This gear takes a motor's drive to the hollow input shaft of a robot's waist reducer. Measured upward from a 98 mm shoulder, the shaft is 90 mm in diameter and has a 12 x 6 x 25 mm key standing 2 mm proud. A 90 x 115 mm ball bearing begins at 34 mm; only its inner ring, 98 mm across, turns with the gear. The driving pinion has 48 teeth of module 2 and 20° pressure angle, lies 156 mm from the shaft axis and spans 7 to 31 mm. The surrounding room is 226 mm across. The motor peaks at 71 N m, the shaft reaches 1,500 rpm, and the room is greased. The maker needs 300 gears a year.

The centre distance fixes 2 x 156/2 − 48 = 108 teeth, so the gear is 220 mm across and clears the room by 3 mm. I make it from 16MnCr5, turned, broached and hobbed, then case hardened with its bore ground.

The teeth span 9 to 29 mm, so the wider pinion covers them with 2 mm to spare at each end. Their load is 71/0.048 = 1.5 kN.

The bore is 89.96 mm, a press fit on the shaft. The key alone could carry the peak: 160 N m at 45 mm radius is 3.6 kN, or 137 MPa on its 13 mm straight flank.

The hub ends in a 94 mm lip at 33.7 mm. It faces only the bearing's inner ring; the 110 mm hub behind it stops at 33 mm, clear of the standing outer ring.

The model, in CadQuery:

```python
"""Centre gear."""

from math import acos, cos, degrees, pi, radians, sin, tan
import cadquery as cq

TIGHT = 0.02
BACKLASH = 0.1

module, teeth = 2, 108
start, end = 9, 29  # the toothed face
height = 33.7
bore = 90 - 2 * TIGHT
edge = 0.5

# The key and its seat in the shaft
shaft, key_width, key_height, sunk = 90, 12, 6, 4
keyway_top = shaft / 2 - sunk + key_height + 0.3


def polar(radius, angle):
    return radius * cos(radians(angle)), radius * sin(radians(angle))


def half_tooth(module, teeth, radius):
    """Half the angle that a 20 degree involute tooth spans at a radius, in radians."""
    pressure, pitch = radians(20), module * teeth / 2
    roll = acos(min(1, pitch * cos(pressure) / radius))
    return pi / (2 * teeth) - BACKLASH / (2 * pitch) + tan(pressure) - pressure - tan(roll) + roll


def toothed(module, teeth, level):
    """The outline of a spur gear, a tooth on +x."""
    pitch = module * teeth / 2
    root, tip = pitch - 1.25 * module, pitch + module
    radii = [root + (tip - root) * k / 6 for k in range(7)]
    flanks = [
        [polar(r, 360 * k / teeth + side * degrees(half_tooth(module, teeth, r))) for r in radii[::-side]]
        for k in range(teeth)
        for side in (-1, 1)
    ]
    outline = cq.Workplane("XY", origin=(0, 0, level)).moveTo(*flanks[0][0])
    for flank, following in zip(flanks, flanks[1:]):
        outline = outline.spline(flank[1:], includeCurrent=True).lineTo(*following[0])
    return outline.spline(flanks[-1][1:], includeCurrent=True).close()


# Hub with its bore, each outer corner chamfered
small = 0.4 * 0.7  # chamfer on the low collar
hub = (
    cq.Workplane("XZ")
    .polyline([
        (bore / 2 + edge, 0),
        (62 - edge, 0),
        (62, edge),
        (62, start),
        (55, start),
        (55, 33 - edge),
        (55 - edge, 33),
        (47, 33),
        (47, height - small),
        (47 - small, height),
        (bore / 2 + edge, height),
        (bore / 2, height - edge),
        (bore / 2, edge),
    ])
    .close()
    .revolve(360, (0, 0), (0, 1))
)

# Toothed rim and web, running into the hub
rim = toothed(module, teeth, start).moveTo(0, 0).circle(50).extrude(end - start)

keyway = cq.Workplane("XY").box(keyway_top, key_width, height, centered=(False, True, False))

result = hub.union(rim).cut(keyway)
```
